This arm holds a fibre sensor over the pockets of a carrier tape. Zero is the tape's rear edge and the top of the rail.

The arm sits on a fixed hexagon pillar, 10 mm across flats, with its axis 11.5 mm behind the edge and its top at 50 mm. It has an M4 thread, and a 9 mm washer goes under the screw. The sensor sits in a block 12 mm thick, centred on the pocket line. The block has an M4 thread across it for a thumb screw from the front, 42 mm high at its upper setting, and must go down by 10 mm. The pocket line lies 5.25 mm in front of the edge on the narrowest tape and 43.95 mm on the widest, and the arm must reach both. The sensor stands up 12 mm to one side of the arm's centre line.

Allow for a 5 N tug on the fibre. 150 a year.

Two adjustments at right angles suggest an angle with a slot in each leg. I cut it by laser from 2 mm 304 and fold it once. It needs no coating.

The top leg lies on the pillar and is 71 mm long. Its slot is 4.5 mm wide and gives 39 mm of travel, against the 38.7 mm between the narrowest and the widest tape. The other leg hangs in front of the block, 42 mm long overall, with a 10 mm slot for the height. Each setting is held by one M4 screw.

The arm is 12 mm wide, so its edge stays 6 mm from the sensor's axis. Beside the slot 7.5 mm of width is left. On the widest tape a 5 N tug acts at 55 mm, which gives 5 x 55 / 5 = 55 MPa, far below yield. The free corners have 3 mm radii, because hands work close by.

CAD program (build123d, mm):

```python
"""Sensor arm. It slides across the track on top of the pillar, and the block slides up and down behind its hanging leg."""

import math
from build123d import *

RIGHT = (1, 0, 0)
CUT = Mode.SUBTRACT
CLEARANCE = {3: 3.4, 4: 4.5, 5: 5.5, 6: 6.6, 8: 9, 12: 13}
HOLE_Y = -1.75
POCKET_Y = HOLE_Y - 11.5
GUIDE_POST_Y = (3, 20)
SENSOR_Y = sum(GUIDE_POST_Y) / 2
PILLAR_H = 50
SENSOR_ARM_W, SENSOR_ARM_T, SENSOR_ARM_L, SENSOR_ARM_DROP = 12, 2, 71, 42
SENSOR_BLOCK_T = 12
SENSOR_CLAMP_Z, SENSOR_DROP, SENSOR_FACE = 42, 10, POCKET_Y - SENSOR_BLOCK_T / 2 - SENSOR_ARM_T
SENSOR_SLOT = (-8, 31)  # the head is set over the pockets of each tape


def about(size, middle=0):
    return (middle - size / 2, middle + size / 2)


def patch(us, vs, r=0, mode=Mode.ADD):
    """A rectangle in a sketch, between the given edges."""
    with Locations((sum(us) / 2, sum(vs) / 2)):
        w, h = abs(us[1] - us[0]), abs(vs[1] - vs[0])
        RectangleRounded(w, h, r, mode=mode) if r else Rectangle(w, h, mode=mode)


def bar(a, b, width, mode=Mode.ADD):
    """A round-ended bar in a sketch, from centre a to centre b."""
    with Locations(((a[0] + b[0]) / 2, (a[1] + b[1]) / 2)):
        SlotCenterToCenter(math.dist(a, b), width, rotation=math.degrees(math.atan2(b[1] - a[1], b[0] - a[0])), mode=mode)


def folded_angle(top, drop, t, xs, y=0, z=0):
    """A sheet between xs that is folded about its outer corner (y, z): one leg runs back by top, the other down by drop."""
    far = top + drop
    with BuildSketch(Plane.YZ.offset(xs[0]), mode=Mode.PRIVATE) as section:
        patch((y, y + far), (z - far, z), 2 * t)
        patch((y + t, y + 2 * far), (z - 2 * far, z - t), t, CUT)
        patch((y, y + top), (z - drop, z), mode=Mode.INTERSECT)
    extrude(section.sketch, xs[1] - xs[0], dir=RIGHT)


with BuildPart() as arm:
    folded_angle(SENSOR_ARM_L, SENSOR_ARM_DROP, SENSOR_ARM_T, about(SENSOR_ARM_W), SENSOR_FACE, PILLAR_H + SENSOR_ARM_T)
    fillet(arm.edges().filter_by(Axis.Y).group_by(Axis.Z)[0] + arm.edges().filter_by(Axis.Z).group_by(Axis.Y)[-1], 3)
    with BuildSketch(Plane.XY.offset(PILLAR_H)):
        bar(*[(0, SENSOR_Y + y) for y in SENSOR_SLOT], CLEARANCE[4])
    extrude(amount=SENSOR_ARM_T, mode=CUT)
    with BuildSketch(Plane.XZ.offset(-SENSOR_FACE)):
        bar((0, SENSOR_CLAMP_Z - SENSOR_DROP), (0, SENSOR_CLAMP_Z), CLEARANCE[4])
    extrude(amount=-SENSOR_ARM_T, mode=CUT)

result = arm.part
```
